Design the piece that ties a brake disc to a motor shaft. Quantity: 1,000 a year.

Zero is the shaft's shoulder, 11.8 mm across. Behind it the seat is 9.98 mm, with a 3 mm wide key, 6 long with round ends, centred at 4 mm and standing 1.2 above the seat. A sleeve of 12 mm outside and 10 inside clamps the part against the shoulder from the rear with about 3 kN.

The disc lies from 3.55 to 8.55 and comes on from the rear, blind. Its internal spline is involute, module 1, 20 teeth, 20°, with a 19 mm bore and 22.4 mm roots. It must float a tenth of a millimetre when the brake opens. Free play between disc and shaft should stay under 0.8 of a degree.

A fixed plate with a 23 mm bore surrounds the first 3.55 mm. From 8.55 an armature with a 13 mm bore closes the way. Worst torque: 3.4 N m.

The key is the hard spot. 3.4 N m at a 5 mm radius is 680 N, on a straight key length of 3 mm and a height of 1.2: 189 MPa, before the clamp's friction helps. Steel C45 bears that, and its teeth stand the disc's rubbing.

The part is turned and bored, its keyway broached, and its twenty teeth hobbed along the full length. They are made 0.06 mm thin, which lets the disc float and gives 0.06 / 10 rad = 0.34° of play. The keyway's 0.02 mm can add 0.2° if the clamp slips. The tips are turned to 22 mm, so they clear the disc's roots by 0.2 and the fixed plate's bore by 0.5.

It is 8 mm long, which stops it 0.55 short of the armature. The rear ends of the teeth are chamfered 0.8 mm, because the disc has to find them unseen. Between keyway and tooth roots about 2.2 mm of steel remain.

The model, in CadQuery:

```python
"""Brake hub."""

import math
import cadquery as cq

RING_EDGE = 0.3
SLIP = 0.02
BRAKE_SEAT_D = 10
KEY_W = 3
KEYWAY_DEPTH = 1.4
MODULE, SPLINES, PRESSURE_ANGLE, SPLINE_PLAY, SPLINE_LEAD = 1, 20, 20, 0.06, 0.8  # 0.34 degrees of play
BRAKE_HUB_D, HUB_ROOT_D, DISC_ROOT_D = (MODULE * (SPLINES + k) for k in (2, -2.5, 2.4))
BRAKE_HUB_L = 8


def polar(r, angle):
    return r * math.cos(math.radians(angle)), r * math.sin(math.radians(angle))


def spline_outline(core_d, tip_d, play=0):
    """Involute teeth round a core; play comes off their thickness."""
    pitch, pressure = MODULE * SPLINES / 2, math.radians(PRESSURE_ANGLE)
    base, involute = pitch * math.cos(pressure), lambda a: math.tan(a) - a
    half = lambda r: math.degrees((math.pi * MODULE / 2 - play) / (2 * pitch) + involute(pressure) - involute(math.acos(min(1, base / r))))
    core, tip, step = core_d / 2, tip_d / 2, 360 / SPLINES
    outline = cq.Workplane("XY").moveTo(*polar(core, -half(base)))
    for i in range(SPLINES):
        a = i * step
        outline = (
            outline.lineTo(*polar(base, a - half(base)))
            .threePointArc(polar(pitch, a - half(pitch)), polar(tip, a - half(tip)))
            .threePointArc(polar(tip, a), polar(tip, a + half(tip)))
            .threePointArc(polar(pitch, a + half(pitch)), polar(base, a + half(base)))
            .lineTo(*polar(core, a + half(base)))
            .threePointArc(polar(core, a + step / 2), polar(core, a + step - half(base)))
        )
    return outline.close()


def keyway(bore, length):
    """A DIN 6885 keyway on the +x side of a bore."""
    return cq.Workplane("XY").box(bore / 2 + KEYWAY_DEPTH, KEY_W + SLIP, length, centered=(False, True, False))


bore, rim = BRAKE_SEAT_D / 2, BRAKE_HUB_D / 2
hub = (  # its teeth are chamfered where the disc comes on
    cq.Workplane("XY")
    .circle(rim)
    .circle(bore)
    .extrude(BRAKE_HUB_L)
    .faces("<Z")
    .edges()
    .chamfer(RING_EDGE)
    .faces(">Z")
    .edges(cq.selectors.RadiusNthSelector(1))
    .chamfer(SPLINE_LEAD)
    .faces(">Z")
    .edges(cq.selectors.RadiusNthSelector(0))
    .chamfer(RING_EDGE)
    .intersect(spline_outline(HUB_ROOT_D, DISC_ROOT_D, SPLINE_PLAY).extrude(BRAKE_HUB_L))
    .cut(keyway(BRAKE_SEAT_D, BRAKE_HUB_L))
)

result = hub
```
